Design the shell of a small wing flap for a drone, 48 a year. It turns ±20° about a hinge and must continue the wing's surfaces when level. At the hinge the wing is 70.6 mm thick. Both surfaces close in at a slope of 0.18 towards an edge 173 mm behind the hinge.

Measure along the hinge from the flap's inner end, and aft from the hinge. The opening in the wing starts at -4 mm. Its outer side is at 314 up to 18 mm ahead of the hinge, slants to 497 at 90 mm aft, and then runs straight aft. A wall stands 39.8 mm ahead of the hinge. A servo turns the flap at its inner end with up to 35 Nm, through a rib that fits inside. A second rib, at 304 to 310, carries the outer hinge pin. The pin's lug stands at 314 to 320 and reaches 14 mm aft of the hinge.

The flap has to be light and stiff in twist, which calls for a closed shell. One 0.5 mm sheet of 5052-H32 is rolled round the nose, and its two edges are bonded together at the back, so there is only one seam. The edges meet at 23° without a flat land, so the corner between them is filled with epoxy 5 mm deep. The servo's peak puts 35,000 / (2 x 8,000) = 2.2 N/mm through it, or 0.44 MPa. Over the inner 310 mm the closed section encloses about 8,000 mm², and the servo's peak gives 35,000 / (2 x 8,000 x 0.5) = 4.4 MPa of shear.

Beyond 310 mm the slant cuts the nose away, so over the outer 175 mm the sheet alone is an open V: it is soft in twist, and its 0.5 mm skins are free along a 197 mm edge, where they can flutter. A web of 0.8 mm 5052-H32 therefore closes it between the skins, parallel to the slanted edge and 20 mm aft of it, from the outer rib to the outer end. On the edge itself the web would foul the hinge's lug; here it clears it by 9 mm at every angle, and leaves only about 22 mm of each skin free. Flanges of 10 mm, turned aft, are bonded to both skins with epoxy, and an epoxy fillet ties the web's inner end to the rib. At the rib the section behind the web encloses about 4,600 mm², so even the servo's whole peak would put only 35,000 / (2 x 4,600) = 3.8 N/mm through the bonds there, or 0.76 MPa in the seam. The web adds about 25 g. It goes in from the front, after the outer rib.

The nose is an arc of 34.8 mm about the hinge. It keeps the same 5 mm to the wall ahead at every angle, and the flat sides run off it 1.2° steeper than the wing's surfaces, which leaves them up to 3.5 mm inside those at the back. The shell is 310 mm long at the hinge. Its outer end slants to 485 mm at 90 mm aft and then runs square to the trailing edge, so it fills the opening with a gap all round. The blank is about 462 x 485 mm, laser-cut before rolling.

The part in OpenSCAD (millimetres):

```openscad
/* Front flap. z runs along the hinge from the flap's inner end, y is up, and aft is -x.
The wing's own figures count outboard from the drone's middle, and forward from the wing's spar, which lies 172 ahead of the hinge. */

$fn = 96;

FLAP_SKIN = 0.5;
BOND = 0.1;
// sheet, distance behind the slanted edge, flanges, inner bend radius
WEB = 0.8;
WEB_AFT = 20;
WEB_FLANGE = 10;
WEB_BEND = 1.2;

// the flap's inner end, the end of its nose, its tip, and where the slanted edge meets the tip
ROOT = 595;
NOSE_END = 905;
TIP = 1080;
SQUARE = -262;
HINGE = -172;

TRAILING = -345;
EDGE_R = 5;
WING_SLOPE = 0.18;

NOSE_STEPS = 120;

// Half the wing's thickness behind the spar.
function wing_half(y) = EDGE_R * norm([1, WING_SLOPE]) + (y - TRAILING - EDGE_R) * WING_SLOPE;

radius = round(10 * wing_half(HINGE) / norm([1, WING_SLOPE])) / 10;
chord = HINGE - TRAILING;
lean = asin((radius - FLAP_SKIN - BOND) / chord);
side = chord * cos(lean);
slope = (SQUARE - HINGE) / (TIP - NOSE_END);

// The flap's section about its hinge, moved outward by offset: upper side, nose, lower side.
function flap_path(offset) =
    let (r = radius + offset,
         x = -r * sin(lean) - side * cos(lean),
         y = r * cos(lean) - side * sin(lean))
    concat(
        [[x, y]],
        [for (i = [0 : NOSE_STEPS])
            let (a = (90 + lean) * (1 - 2 * i / NOSE_STEPS))
            r * [cos(a), sin(a)]],
        [[x, -y]]
    );

// Height of the upper side at x, moved outward by offset.
function side_y(x, offset) = (radius + offset + x * sin(lean)) / cos(lean);

// [x, z] at a distance behind the slanted edge, x outboard on the wing.
function at(x, aft) = [(x - NOSE_END) * slope - aft * norm([1, slope]), x - ROOT];

// An [x, z] outline, extruded up and down.
module from_above(points) {
    rotate([90, 0, 0])
        linear_extrude(height = 200, center = true)
            polygon(points);
}

// The flap seen from above.
module flap_plan() {
    from_above([
        [-HINGE, 0],
        [TRAILING - 1 - HINGE, 0],
        [TRAILING - 1 - HINGE, TIP - ROOT],
        [SQUARE - HINGE, TIP - ROOT],
        [0, NOSE_END - ROOT],
        [-HINGE, NOSE_END - ROOT]
    ]);
}

// One sheet, rolled round the nose.
module skin() {
    outside = flap_path(0);
    inside = flap_path(-FLAP_SKIN);
    linear_extrude(height = TIP - ROOT)
        polygon(concat(outside, [for (i = [len(inside) - 1 : -1 : 0]) inside[i]]));
}

module rod(a, b, r) {
    v = b - a;
    translate(a)
        rotate([0, acos(v[2] / norm(v)), atan2(v[1], v[0])])
            cylinder(h = norm(v), r = r);
}

// The outside of the web and its flanges, or the room that their sheet leaves inside, which runs past the ends.
module web_form(wall) {
    inner = NOSE_END + BOND - wall;
    outer = TIP + wall;
    front = WEB_AFT + wall;
    back = WEB_AFT + WEB_FLANGE + wall;
    bend = WEB_BEND + WEB - wall;
    offset = 0.01 - FLAP_SKIN - wall; // a hair into the skins, so that they join

    intersection() {
        // the two bends run along the front
        hull()
            for (aft = [front + bend, back + 2 * bend], up = [1, -1]) {
                a = at(inner - 5, aft);
                b = at(outer + 5, aft);
                rod([a[0], up * side_y(a[0], offset - bend), a[1]],
                    [b[0], up * side_y(b[0], offset - bend), b[1]],
                    bend);
            }
        from_above([at(inner, front - 1), at(outer, front - 1), at(outer, back), at(inner, back)]);
    }
}

difference() {
    union() {
        intersection() {
            skin();
            flap_plan();
        }
        web_form(0); // the web is a sheet of its own, drawn as one with the skins that it is bonded to
    }
    web_form(WEB);
}
```
